We have a bought touch screen and a block clamped on a push bar, and need the piece that joins them. Take the point on the block's front face level with the bar's axis as datum.

The block's face is flat, 56 mm wide, and reaches from 26 mm below the datum to 68 mm above. It has two M5 threads on its centre line, 34 and 56 mm up. The push bar, 25 mm in diameter, runs level across behind the face, with its axis 28 mm back from it. The screen's back is flat, with four M4 threads on a 75 mm square centred 30 mm up. Two ribs on that back stand 3 mm proud, 54 mm either side of centre; stay between them.

The screen with its hood weighs about 2.2 kg. Its stop button sits 162 mm to one side and may be hit with 100 N. The screen must come off without disturbing the block. Outdoor damp; three a year.

Two hole patterns have to meet in a thin, flat piece, so this is a 4 mm plate of aluminium 6061-T6, laser cut and countersunk. It is 100 mm square with 6 mm corners, centred on the screen's threads, which leaves 4 mm to each rib.

The M5 screws go in from the front, where the screen will lie flat. Their 5.5 mm holes are therefore countersunk to 11.2 mm, and the heads end flush.

The M4 screws come from behind through 4.5 mm holes. Their 7.6 mm heads clear the block's side by nearly 6 mm. The push bar passes 13 mm behind the lower two, so it takes a hex key with a shortened arm to remove the screen with the plate still on the block.

A 100 N blow on the button twists the plate with 16 N m, half of it to each side of the screw line. Across the two countersinks, 8.1 N m on 78 x 4² / 6 = 207 mm³ gives 39 MPa.

CAD program (CadQuery, mm):

```python
"""Screen plate."""

import cadquery as cq

CLEAR = {3: 3.4, 4: 4.5, 5: 5.5, 6: 6.6, 8: 9}  # clearance holes for metric screws, by size
MOUNT_SCREWS = (34, 56)
VESA, VESA_Z, VESA_PLATE, VESA_T = 75, 30, 100, 4  # VESA 75
SINK_D = 11.2  # ISO 10642 M5


def make_screen_plate():
    return (
        cq.Workplane("XY", origin=(0, VESA_Z, 0))
        .box(VESA_PLATE, VESA_PLATE, VESA_T, centered=(True, True, False))
        .edges("|Z")
        .fillet(6)
        .faces(">Z")
        .workplane(origin=(0, VESA_Z, VESA_T))
        .rarray(VESA, VESA, 2, 2)
        .hole(CLEAR[4])
        .faces(">Z")
        .workplane(origin=(0, 0, VESA_T))
        .pushPoints([(0, y) for y in MOUNT_SCREWS])
        .cskHole(CLEAR[5], SINK_D, 90)
    )


result = make_screen_plate()
```
